A knife shaft runs across a drone's bait dispenser. At each end this part holds its ball bearing on the outside of a thin side plate. 80 a year. The datum is the shaft's axis at the plate's outer face.

- Bearing: 13 mm outside, 6 mm bore, 5 mm wide, lying from the datum outward. Its outer ring must not turn. The two side plates' distance varies by a few tenths.
- Side plate: 3 mm thick, with a 15 mm hole on the axis and two 3.4 mm holes 11 mm above and below it. Screws come from inside.
- The 6 mm shaft passes through at one end of the dispenser. A gear's hub begins 8.5 mm outward.
- Both ends must line up without adjustment, since the knife runs against a fixed blade.
- Load: up to 80 N across the axis. Dust and damp.

Alignment decides the process. The bearing's seat, the spigot that centres the housing and the face that lies on the plate are all turned in one chucking, so they share one axis. The two M3 threads follow in a jig.

The spigot is 14.95 mm across and 2.5 mm long, so it fits the 15 mm hole and doesn't stand through the 3 mm plate. The seat is 13.03 mm, which leaves the film that retaining compound needs to hold the outer ring. It reaches 5.3 mm outward from the plate's face, and the spare 0.3 mm takes up the plates' scatter.

A 28 mm flange, 8 mm thick, has room for the threads 11 mm off the axis and stays clear of the gear. Beyond the bearing, the bore narrows to 10.5 mm. That leaves a shoulder for the outer ring and lets the shaft pass. Aluminium 6061 is ample for 80 N, and is anodised against damp.

CAD program (OpenSCAD, mm):

```openscad
// Knife housing.

$fn = 96;

BEARING = [6, 13, 5];
BEARING_FLOAT = 0.3;
RETAINER_GAP = 0.03;
KNIFE_HOUSING = [28, 22];
HOUSING_T = 8;
HOUSING_BORE = 10.5;
SPIGOT_D = 15;
SPIGOT_L = 2.5;
SPIGOT_PLAY = 0.05;

eps = 0.01;

module bearing_housing(d, circle) {
    r = d / 2;
    spigot = (SPIGOT_D - SPIGOT_PLAY) / 2;
    seat_r = (BEARING[1] + RETAINER_GAP) / 2;
    depth = BEARING[2] + BEARING_FLOAT;

    difference() {
        rotate_extrude()
            polygon([
                [seat_r + 0.3, -SPIGOT_L],
                [spigot - 0.3, -SPIGOT_L],
                [spigot, 0.3 - SPIGOT_L],
                [spigot, 0],
                [r, 0],
                [r, HOUSING_T - 1],
                [r - 1, HOUSING_T],
                [HOUSING_BORE / 2, HOUSING_T],
                [HOUSING_BORE / 2, depth],
                [seat_r, depth],
                [seat_r, 0.3 - SPIGOT_L]
            ]);
        for (y = [-circle / 2, circle / 2])
            translate([0, y, -eps])
                cylinder(r = 1.5, h = HOUSING_T + 2 * eps);
    }
}

bearing_housing(KNIFE_HOUSING[0], KNIFE_HOUSING[1]);
```
